The rover's wheel axle is bolted through a slot, so that it can slide to tighten the drive chain. This part sits behind the slot, under the axle's nut, and keeps the joint from rocking.

The slot is in the 4 mm web of an aluminium channel. It is 12.1 mm wide and 21.1 mm long, upright. The axle's shank is M12, its nut is 18 mm across flats, and a 38 mm flange bears on the web's other face. From the axle's nominal place it moves 2 mm up and 7 mm down, and the part moves with it. Between the channel's flanges there is 92 mm of room.

The wheel can load the joint with 46 N m of bending: 410 N upward at 53 mm from the web, and 80 N sideways at the tyre, 305 mm below. Rain and mud reach it. Quantity: eight a year.

Under the nut alone, only a strip 3 mm wide on each side of the slot would bear. A plate spreads that force and gives the joint a longer lever. At the nut's edge 46 N m means 46 / 0.009 = 5.1 kN; at the edge of a 70 mm square plate it is 46 / 0.035 = 1.3 kN.

A square of 70 mm covers the slot at both ends of the axle's travel and leaves 11 mm to each flange, so it slides freely.

The weakest section runs through the 12.5 mm hole. There, 6 mm of 6061-T6 sees 46,000 / (57.5 × 6² / 6) = 133 MPa, about half its yield. A flat plate with one hole is laser-cut. Its corners are rounded to 10 mm, and it is tumbled and anodised against the wet.

The model, in build123d:

```python
"""Backing plate."""

from functools import cache
from build123d import *

Z = Vector(0, 0, 1)
UP = (Align.CENTER, Align.CENTER, Align.MIN)
CLEAR = {3: 3.4, 4: 4.5, 5: 5.5, 6: 6.6, 8: 9, 10: 11, 12: 12.5}  # clearance holes
BACKING_W, BACKING_H, BACKING_T = 70, 70, 6


def facing(point, way, x=None):
    """A place at point whose z axis is way."""
    return Plane(origin=point, z_dir=way, x_dir=x).location


def drill(d, depth, way, *points):
    """Holes in the piece that is being built, from the points along way."""
    with Locations(*[facing(p, way) for p in points]):
        Cylinder(d / 2, depth, align=UP, mode=Mode.SUBTRACT)


@cache
def make_backing_plate():
    with BuildPart() as plate:
        with BuildSketch():
            RectangleRounded(BACKING_H, BACKING_W, 10)
        extrude(amount=BACKING_T)
        drill(CLEAR[12], BACKING_T, Z, (0, 0))
    return plate.part


result = make_backing_plate()
```
